Under the nose of a hospital robot a depth camera looks ahead and 15° upward, and needs a holder that keeps its aim on bumpy floors. The holder hangs from the underside of a steel plate 128 mm above the floor, at two M4 threads 36 mm apart across the centreline; from the line between them, the centre of the camera's back lies 39.7 mm forward and 81.1 mm down. The camera measures 90 x 25 x 25 mm, weighs 75 g, has two M3 threads 45 mm apart in its back and a USB-C socket between them; castors swing on both sides, so keep within 50 mm of the centreline and at least 25 mm above the floor, where wet mopping is usual, for 200 robots a year.

One bend can do the whole job: a flange under the plate, and a leg that hangs down and leans forward by 15°, so that its front face sets the camera's angle. I cut it by laser from 2 mm S235 and bend it once; at 200 a year that needs no tool of its own.

The strip is 60 mm wide, enough for both hole pairs. As a cantilever 84 mm long it has a stiffness of about 42 N/mm, or 26 N/mm with the flange's give ahead of its screws. With the camera and its own share of mass that gives roughly 80 Hz, well above the slow sway of a rolling robot.

A 22 x 14 mm window with round corners lets the USB plug through between the camera's screws. The leg ends 14 mm past the camera's centre, about 33 mm above the floor.

Tumbling takes the burrs off the window, where the cable passes, and powder coat keeps the wet out.

The model, in CadQuery:

```python
"""Camera bracket, drawn upside down: x points forward and z down from the plate's underside.
The origin is the bend's outer corner, taken as sharp, on the centreline 18 mm ahead of the line between the M4 screws."""

import math
import cadquery as cq

SHEET_T = 2
CAMERA_TILT = 15
CAMERA_DROP = 84
CAMERA_SCREWS = 45
CAMERA_LINE = [(-30, 0), (0, 0), (98 * math.sin(math.radians(CAMERA_TILT)), 98 * math.cos(math.radians(CAMERA_TILT)))]
CAMERA_W, CAMERA_BRACKET_SCREWS = 60, (-18, 36)
CLEAR = {3: 3.4, 4: 4.5, 5: 5.5, 6: 6.6, 8: 9}

sin_tilt = math.sin(math.radians(CAMERA_TILT))
cos_tilt = math.cos(math.radians(CAMERA_TILT))

# The outer face of the bracket's second leg: x along the bend, y along the leg, z out of the sheet.
wall = cq.Workplane(
    cq.Plane(
        origin=(CAMERA_DROP * sin_tilt, 0, CAMERA_DROP * cos_tilt),
        xDir=(0, 1, 0),
        normal=(cos_tilt, 0, -sin_tilt),
    )
)

# Sheet on the left of the line in XZ, bent with an inside radius of one thickness.
start, corner, end = CAMERA_LINE
inside = (-SHEET_T * cos_tilt / (1 + sin_tilt), SHEET_T)
angle = (
    cq.Workplane("XZ")
    .polyline([
        start,
        corner,
        end,
        (end[0] - SHEET_T * cos_tilt, end[1] + SHEET_T * sin_tilt),
        inside,
        (start[0], SHEET_T),
    ])
    .close()
    .extrude(CAMERA_W / 2, both=True)
)
angle = angle.edges("|Y").edges(cq.selectors.NearestToPointSelector((inside[0], 0, inside[1]))).fillet(SHEET_T)
angle = angle.edges("|Y").edges(cq.selectors.NearestToPointSelector((0, 0, 0))).fillet(2 * SHEET_T)

screw_x, screw_spacing = CAMERA_BRACKET_SCREWS
angle = (
    angle.copyWorkplane(cq.Workplane("XY"))
    .pushPoints([(screw_x, -screw_spacing / 2), (screw_x, screw_spacing / 2)])
    .circle(CLEAR[4] / 2)
    .cutBlind(SHEET_T)
)

camera_cutout = (
    cq.Sketch()
    .rect(22, 14)
    .vertices()
    .fillet(3)
    .reset()
    .push([(-CAMERA_SCREWS / 2, 0), (CAMERA_SCREWS / 2, 0)])
    .circle(CLEAR[3] / 2)
    .reset()
)
angle = angle.cut(wall.placeSketch(camera_cutout).extrude(-SHEET_T))

result = angle
```
